Each fork of a lifting carriage hangs from an upright post that is narrower than the fork. This part strengthens the joint from behind; the carriage has a left and a right one, 400 a year in all. Datum: the joint's lower inner corner, seen from behind.
- The fork is a tube 80 mm wide and 30 mm high, open at its rear end.
- The post, a tube of 25 × 40 mm with a 2 mm wall, stands on the fork, flush with its inner side and rear end.
- A plate already ties the joint at the front, 40 mm ahead.
- Each fork carries half of 300 kg, centred 343 mm ahead of the rear face, and half of a 20 kg table: about 530 N m.
- The fork reaches 55 mm further out than the post, and that side must be supported too.
- Rain and road salt.

The load pulls the joint apart at the front and squeezes it at the back. With 40 mm between the two faces, 530 N m about the rear one makes 13.3 kN of pull at the front. Less the 1.6 kN that the fork carries, that leaves 11.7 kN of pressure here. The post alone would take it on a 25 mm wide wall, while the fork's outer 55 mm hung free.

So I put a flat 3 mm S355 plate across both. It is 80 mm wide over the fork's full height. Above that a slanted edge gathers the force from the outer side into the 25 mm post, up to 90 mm. Where it leaves the fork, 11.7 kN on 80 × 3 mm is 49 MPa. The 60 mm beside the post gives the welds length to hand it over.

The same plate closes the fork's open end against water. It is laser-cut and flat, so turned over it fits the other side.

The model, in CadQuery:

```python
"""Fork heel."""

import cadquery as cq

SHEET = 3
BEAM_W = 80
BEAM_H = 30
TUBE_W = 25
HEEL_H = 90

result = (
    cq.Workplane("XY")
    .polyline([(0, 0), (BEAM_W, 0), (BEAM_W, BEAM_H), (TUBE_W, HEEL_H), (0, HEEL_H)])
    .close()
    .extrude(SHEET)
    .edges("|Z")
    .fillet(3)
)
```
